This shaft joins a robot arm to its reducer. It swings 70° each way and carries 8.3 N m of peak torque, up to 17 N m for a moment if the arm hits its end stop, and 17 N m of tilt. Build rate is 300 a year.

All heights are from the reducer's output face. That face has a 24 mm recess, 3 mm deep, and six M3 threads, 8 mm deep, on a 37 mm circle. Two bearings of 30 mm bore and 9 mm width carry the shaft. Their inner rings are 36 mm outside and span from 44.01 to 89.99 mm, with a sleeve between them.

The arm's flange has a 30 mm pilot, a stop face at 98 mm, and eight holes for M3 screws on a 24 mm circle. Drawing it down must clamp the bearing rings. A fixed 17 mm rod passes through the middle.

Below the bearings the surrounding bore is 47 mm. A 5 mm proximity switch, 3 mm up, has its face 23.25 mm from the axis and must see the arm's zero. Seen from above with the arm at zero, it stands 120° anticlockwise from one of the flange's holes.

Torque, tilt and a rod through the centre call for a stiff hollow shaft. I turn it from 303 stainless, with a 17.6 mm bore that clears the rod by 0.3 mm all round.

A 2 mm spigot centres it in the reducer. The lower body is 45.5 mm across, 0.75 mm inside the surrounding bore. Six deep counterbores put the M3 heads 24 mm up, so 30 mm screws engage 6 mm. At 8.3 N m each screw's share is 8300/(18.5 × 6) = 75 N, and at the end stop's 17 N m it is 153 N. Tightened to 1 N m, a screw clamps with about 1000/(0.2 × 3) = 1670 N, which at a friction of 0.15 holds 250 N. These counterbores notch the 35 mm collar under the lower bearing.

Above it the 30 mm seat ends at 97.5 mm, 0.5 mm short of the flange's stop. The eight screws therefore press on the bearing rings, not on the shaft's end.

A flat 2.25 mm deep and 6 mm high on the foot opens the gap at the switch and marks the zero.

The model, in CadQuery:

```python
"""Shoulder shaft. Hollow; a flat on its foot is the origin switch's flag"""

import cadquery as cq

ARM_GEAR = dict(h=18, out_h=12, out=37, outs=6)
Z_ARM_GEAR = 266
SWITCH_AT = 120
Z_SHAFT, Z_SHAFT_TOP = Z_ARM_GEAR + ARM_GEAR["h"] + ARM_GEAR["out_h"], 394
SHAFT_D, SHAFT_BORE, SHAFT_BODY, SHAFT_COLLAR, SHAFT_FOOT, SHAFT_SCREW_R = 30, 17.6, 45.5, 35, 24, 12
Z_COLUMN_BEARINGS = (340, 377)
PRELOAD = {"Column": 0.02, "Elbow": 0.08, "Wrist": 0.1}  # for bearings of mean clearance: 200, 100 and 150 N
PAIR_GAP = 0.5  # between a shaft's end and its cap, which so clamps even the narrowest pair of rings
THREADS = {3: (0.5, 3.4, 6.2)}
PLAY = 0.04
LEAD = 0.4  # lead-in chamfer


def turned(*corners):
    """A body of revolution from its section (diameter, z); a corner's third number is its chamfer."""
    points, section = [cq.Vector(c[0] / 2, c[1]) for c in corners], []
    for k, (point, corner) in enumerate(zip(points, corners)):
        neighbours = points[k - 1], points[(k + 1) % len(points)]
        section += [point + (n - point).normalized() * corner[2] for n in neighbours] if len(corner) > 2 else [point]
    return cq.Workplane("XZ").polyline([(p.x, p.y) for p in section]).close().revolve(360, (0, 0), (0, 1))


gear, shoulder, top = ARM_GEAR, Z_COLUMN_BEARINGS[0] + PRELOAD["Column"] / 2 - Z_SHAFT, Z_SHAFT_TOP - PAIR_GAP - Z_SHAFT
pitch, clearance, head = THREADS[3]

part = turned((SHAFT_BORE, -2, LEAD), (24 - PLAY, -2, LEAD), (24 - PLAY, 0), (SHAFT_BODY, 0, LEAD), (SHAFT_BODY, shoulder - 1, LEAD), (SHAFT_COLLAR, shoulder - 1),
              (SHAFT_COLLAR, shoulder), (SHAFT_D, shoulder), (SHAFT_D, top, LEAD), (SHAFT_BORE, top, LEAD))

flat = (
    cq.Workplane("XY")
    .box(4.5, 24, 6, centered=(False, True, False))
    .translate((20.5, 0, 0))
    .rotate((0, 0, 0), (0, 0, 1), SWITCH_AT)
)
part = part.cut(flat)

part = (
    part.copyWorkplane(cq.Workplane("XY", origin=(0, 0, shoulder)))
    .polarArray(gear["out"] / 2, 30, 360, gear["outs"])
    .cboreHole(clearance, head, shoulder - SHAFT_FOOT, shoulder)
)

# A blind thread; its core hole goes three pitches deeper.
part = (
    part.copyWorkplane(cq.Workplane("XY", origin=(0, 0, top)))
    .polarArray(SHAFT_SCREW_R, 0, 360, 8)
    .cboreHole(3 - pitch, 3, 6.5, 6.5 + 3 * pitch)
)

result = part
```
